The lifting carriage of a carton palletizer hangs on two chains, one at each side. Design the part that joins a chain to the carriage.

Datum is the outer face of the carriage's side cheek, an upright 20 mm steel plate. The chain runs vertically, 120 mm out from it. It ends in an M16 bolt pointing down, with a 130 mm shank whose shoulder stands 36 mm above your part. Nuts 14.8 mm high, one above and two below, must level the carriage by 14 mm either way. A switch tab, 6 mm thick and 50 mm wide, is welded on top, 56 to 62 mm out.

A counterweight passes 37 mm behind the chain's line and a fixed shelf lies 43 mm in front of it. The column's wall is 204 mm from the datum.

The chain pulls 3.9 kN in work, and 12.4 kN if the carriage jams on one side. We need 60 a year.

This is a short cantilever with a vertical pull 120 mm from its root. I use solid S235 bar, 50 mm square, sawn to 150 mm and welded to the cheek all round. In a jam the root sees 12.4 kN x 120 mm = 1.49 kN m, which is 71 MPa on a section modulus of 20,800 mm³. S235 of this thickness yields at 215 MPa.

The width leaves 12 mm to the counterweight and 18 mm to the shelf, and gives the switch tab its full seat. The depth suits the bolt: of its 130 mm, 36 stand above, 50 lie in the bar and 30 take the two lower nuts, which leaves the 14 mm for levelling.

One 17.5 mm hole, drilled in a jig, takes the bolt. The bar runs on 30 mm past its centre.

The part in FreeCAD (millimetres):

```python
"""Hoist anchor arm. Its z runs out from the cheek's outer face, and its y is vertical."""

import FreeCAD as App
import Part
from FreeCAD import Vector

FRONT = Vector(0, -1, 0)
CLEAR = {5: 5.5, 6: 6.6, 8: 9, 10: 11, 12: 13.5, 14: 16, 16: 17.5, 20: 24}  # ISO 273, except M14
WHEEL_PLATE = 20
HOIST_CHAIN_X = 1000
ANCHOR_BOLT = 16
CARRIAGE_HALF = 860
ANCHOR_ARM_W, ANCHOR_ARM_H = 50, 50
ANCHOR_ARM_L = 150

arm = Part.makeBox(ANCHOR_ARM_W, ANCHOR_ARM_H, ANCHOR_ARM_L, Vector(-ANCHOR_ARM_W / 2, -ANCHOR_ARM_H / 2, 0))
anchor_hole = Part.makeCylinder(
    CLEAR[ANCHOR_BOLT] / 2,
    ANCHOR_ARM_H,
    Vector(0, ANCHOR_ARM_H / 2, HOIST_CHAIN_X - CARRIAGE_HALF - WHEEL_PLATE),
    FRONT,
)

result = arm.cut(anchor_hole)
Part.show(result)
```
